A small quadcopter lands on hard floors, and its flat lower deck has M3 button heads, 1.65 mm high, on the underside. We want a replaceable piece under the nose that keeps them off the floor.

With x forward from the craft's centre, it sits flat against the deck and shares the two M3 x 12 screws at (64.9, ±15.5), which pass up through the 3 mm deck into threaded posts. Those posts accept up to 7.5 mm of thread. The deck's front edge is at x = 79 on the centre line. Expect about 5 N in handling, plus scraping and low knocks from ahead. It should add very little weight. 3,000 a year.

A flat routed plate does this job without tooling. It is phenolic laminate, 2.5 mm thick, so it stands 0.85 mm lower than the 1.65 mm heads beside it. But the same heads on its own two screws would hang 1.65 mm below the plate, and the nose would still land and scrape on them. So both holes have a 90° countersink on the underside, 6.8 mm across, and the two screws here are countersunk M3 x 12, whose length includes the head. Their heads sit flush, and the countersink, 1.8 mm deep, leaves 0.7 mm of straight hole above it. With 5.5 mm of plate to pass, a 12 mm screw still has 6.5 mm in the post, inside the 7.5 mm of thread.

The outline follows the nose and stands about half a millimetre ahead of the deck, so a low sill strikes this cheap piece first. A large window takes out the middle and leaves a closed frame that joins the two 3.2 mm screw holes. The lower edges, at the outline and the window, have a 0.4 mm chamfer so they slide over the floor without catching or splitting.

The part in build123d (millimetres):

```python
"""Nose skid."""

from build123d import *

SKID_T = 2.5
CORNER_R = 1.1  # inside corners, for a 2 mm router bit
EDGE_CHAMFER = 0.4
M3_CLEAR = 3.2
SINK_D = 6.8  # lets a countersunk M3 head sit flush
FRONT_POST = (64.9, 15.5)
NOSE_SKID_HALF = [(62, 0, 20), (60.2, 10, 10), (60, 20.8, 4.5), (74, 18.5, 14), (81.8, 9.3, 1.5), (78.2, 6.8, 1.5), (79.9, 0, 10)]
SKID_WINDOW_HALF = [(64.7, 0, 10), (62.7, 11, 1.2), (73.8, 9, 1.2), (76.6, 0, 3)]


def mirrored(points):
    """Each point, and its twin on the right side."""
    return [(x, side * y) for x, y in points for side in (1, -1)]


def whole(half):
    """Both sides of a symmetric outline."""
    return half + [(x, -y, r) for x, y, r in reversed(half) if y]


def profile(corners):
    """The face within rounded corners."""
    with BuildSketch(mode=Mode.PRIVATE) as sketch:
        with BuildLine():
            FilletPolyline([c[:2] for c in corners], radius=[c[2] if len(c) > 2 else CORNER_R for c in corners], close=True)
        make_face()
    return sketch.sketch


with BuildPart() as skid:
    with BuildSketch():
        add(profile(whole(NOSE_SKID_HALF)))
        add(profile(whole(SKID_WINDOW_HALF)), mode=Mode.SUBTRACT)
    extrude(amount=SKID_T)
    chamfer(skid.edges().group_by(Axis.Z)[-1], EDGE_CHAMFER)  # this face is the underside
    with Locations([(x, y, SKID_T) for x, y in mirrored([FRONT_POST])]):
        CounterSinkHole(M3_CLEAR / 2, SINK_D / 2, counter_sink_angle=90)

result = skid.part
```
